The rotor of a ten-pole servo motor needs a magnetic core, built from sheets into two packs, each 23 mm long. One sheet shape must serve both.

- Shaft: knurled seat, 16.08 across, on which the packs are pressed.
- Press tool: two pins for 2 mm holes at radius 10.9, at 0° and 180°. They set the angle of both packs.
- Magnets: ten a pack, flat underneath, 7.5 wide and 3 thick in the middle. Their crowns must lie at radius 16.5, and each must be placed within 0.05 mm sideways.
- Cogging: it repeats 60 times a turn, so the two rows of magnets must end up 3° apart.
- Flux: steady in the core, about 3.4 mWb per metre of length on each side of a pole.
- Load: 4.8 Nm peak over the whole core, up to 6000 rpm.

At 46 sheets a motor, that makes 2.3 million a year.

Because the flux is steady, eddy currents matter little here, and plain DC01 in 1 mm sheet will do. At 2.3 million a year it comes from a progressive die that stacks the packs itself.

Ten flats lie 13.5 from the axis, the crown radius less the magnet's 3 mm. Ribs about 0.5 high stand between them. Each seat is 7.6 wide, so a 7.5 magnet can move 0.05 either way.

The first seat is centred 1.5° off the line of the pin holes. Turning one pack over puts its magnets 1.5° off the other way, which gives the 3°.

Four half-sheared studs, 2 mm across and 0.5 deep, clinch the sheets. If every sheet had them, each pack would clinch to the one before it in the die, and its end studs would stand 0.5 proud. So in the first of every 23 sheets the die's punches go right through, and leave four 2 mm holes that take the next sheet's studs. The outline stays the same, and both packs are alike. The program builds this sheet as `first_sheet`, and the other 22 as `result`.  Past a hole 3.5 mm of steel remains, which carries the flux at about 1 T.

The bore is pierced at an earlier station and the outline is cut last, as the sheet drops onto the stack. Pilots in the strip's holes keep the two true to each other within a few hundredths of a millimetre.

The model, in CadQuery:

```python
"""Rotor lamination. Ten flat seats; the ribs between them place the magnets."""

from math import cos, radians, sin
import cadquery as cq

CORE_SEAT = 16
POLES = 10
ROTOR_SHEET = 1
CORE_FLAT = 13.5
CORE_R = 14.5
SKEW = 3
POLE_ANGLES = [SKEW / 2 + 360 * k / POLES for k in range(POLES)]
MAGNET_W = 7.5
MAGNET_T = 3
MAGNET_EDGE = 0.2
MAGNET_PLAY = 0.1
ROTOR_HOLE_R, ROTOR_HOLE, CLOCK_ANGLES, ROTOR_LOCK_ANGLES = 10.9, 2, (0, 180), (72, 108, 252, 288)  # holes for the press tool's pins; interlocks


def polar(r, angle):
    return r * cos(radians(angle)), r * sin(radians(angle))


def interlocks(r, angles, d, sheet):
    """Half-sheared studs, and the pits under them: the die clinches each sheet into the one before."""
    pits = (
        cq.Workplane("XY")
        .pushPoints([polar(r, angle) for angle in angles])
        .circle(d / 2)
        .extrude(sheet / 2)
    )
    return pits.translate((0, 0, sheet)), pits


studs, pits = interlocks(ROTOR_HOLE_R, ROTOR_LOCK_ANGLES, ROTOR_HOLE, ROTOR_SHEET)
seat = (
    cq.Workplane("XY")
    .box(MAGNET_T, MAGNET_W + MAGNET_PLAY, ROTOR_SHEET, centered=(False, True, False))
    .edges("|Z")
    .fillet(MAGNET_EDGE)
)
seats = (
    cq.Workplane("XY")
    .polarArray(CORE_FLAT, POLE_ANGLES[0], 360, POLES)
    .eachpoint(lambda loc: seat.val().moved(loc))
)
blank = (
    cq.Workplane("XY")
    .circle(CORE_R)
    .circle(CORE_SEAT / 2)
    .pushPoints([polar(ROTOR_HOLE_R, angle) for angle in CLOCK_ANGLES])
    .circle(ROTOR_HOLE / 2)
    .extrude(ROTOR_SHEET)
    .cut(seats)
)

# The first of every 23 sheets: the punches go right through, so it doesn't clinch to the pack before
# The other 22
lamination = blank.union(studs).cut(pits)

result = lamination
```
